The final gear of a micro servo has to put 1.07 N m into the output shaft at stall, at up to 182 rpm and with as little play as possible.

Heights are from the shoulder it rests on. The shaft's seat is a ground hexagon, 5.41 mm over flats with corners rounded to 6.01 mm, from 0 to 3.3 mm. A bearing starts at 3.4 mm.

The driving pinion has nine teeth, module 0.3, 25 degrees, profile shift 0.4 and tips of 3.49 mm. Its centre is 6 mm away, and its teeth run from -0.2 to 3.25 mm. The ratio is 30 to 9. The nearest case wall is 4.95 mm from the gear's axis. Grease is provided. Make 2,000 a year.

The tooth force is 1.07 N m over a base radius of 4.08 mm, or 262 N, on very small teeth. That calls for case-hardened 16MnCr5 and all the width there is. I use 3.2 mm, which stays on the seat and within the pinion's teeth.

The gear has 30 teeth with tips of 9.68 mm, 0.11 mm short of the wall. They are thinned by only 0.02 mm for backlash, since play here appears undivided at the horn.

The hole repeats the shaft's hexagon at 5.4 mm over flats and 6.0 mm over the corners, a nominal press of 0.01 mm. The flats carry the torque and the close fit keeps rocking small. About 1.2 mm of rim remains between the corners and the tooth roots.

It is turned, broached, hobbed and hardened, then ground on both faces. The broached hole is sized before hardening and gauged after.

CAD program (CadQuery, mm):

```python
"""Output gear."""

import math
import cadquery as cq

MODULE = 0.3
ANGLE = 25
PINION = 9
WHEEL = 30
CENTRES = 6
SHIFT = 0.4  # outward on the pinion; its wheel takes what the centres leave
TIP_D = 9.68
BACKLASH = 0.02  # taken off the wheel
ROOT_ROOM = 0.25  # in modules, under the mate's tips
OUTPUT_W = 3.2
SEAT_D = 6
SEAT_FLATS = 5.4


def polar(r, angle):
    return r * math.cos(angle), r * math.sin(angle)


def involute(angle):
    return math.tan(angle) - angle


def wheel_shift():
    """The wheel's profile shift, in modules."""
    alpha, mean = math.radians(ANGLE), (PINION + WHEEL) / 2
    working = math.acos(MODULE * mean * math.cos(alpha) / CENTRES)
    both = mean * (involute(working) - involute(alpha)) / math.tan(alpha)
    return both - SHIFT


def gear_outline():
    """Involute teeth with round roots, the first on +x."""
    shift = wheel_shift()
    alpha, pitch_r, tip = math.radians(ANGLE), MODULE * WHEEL / 2, TIP_D / 2
    root = MODULE * (WHEEL / 2 - 1 - ROOT_ROOM + shift)
    base, step = pitch_r * math.cos(alpha), 2 * math.pi / WHEEL
    at_pitch = (MODULE * (math.pi / 2 + 2 * shift * math.tan(alpha)) - BACKLASH) / (2 * pitch_r)
    foot = max(base, root + ROOT_ROOM * MODULE)
    first, last = math.acos(base / foot), math.acos(base / tip)
    flank = [(base / math.cos(a), at_pitch + involute(alpha) - involute(a)) for a in (first + (last - first) * k / 4 for k in range(5))]
    at_foot = flank[0][1]
    outline = cq.Workplane("XY").moveTo(*polar(foot, -at_foot))
    for mid in (k * step for k in range(WHEEL)):
        rise = [polar(r, mid - a) for r, a in flank]
        fall = [polar(r, mid + a) for r, a in reversed(flank)]
        outline = (
            outline
            .threePointArc(rise[1], rise[2])
            .threePointArc(rise[3], rise[4])
            .threePointArc(polar(tip, mid), fall[0])
            .threePointArc(fall[1], fall[2])
            .threePointArc(fall[3], fall[4])
            .threePointArc(polar(root, mid + step / 2), polar(foot, mid + step - at_foot))
        )
    return outline.close()


# The output gear's socket, with corners on +y and -y
seat_corner_r = SEAT_FLATS / 2 / math.cos(math.pi / 6)
seat = (
    cq.Workplane("XY")
    .polyline([polar(seat_corner_r, math.radians(30 + 60 * k)) for k in range(6)])
    .close()
    .extrude(OUTPUT_W)
    .intersect(cq.Workplane("XY").circle(SEAT_D / 2).extrude(OUTPUT_W))
)

wheel = gear_outline().extrude(OUTPUT_W).cut(seat)

result = wheel
```
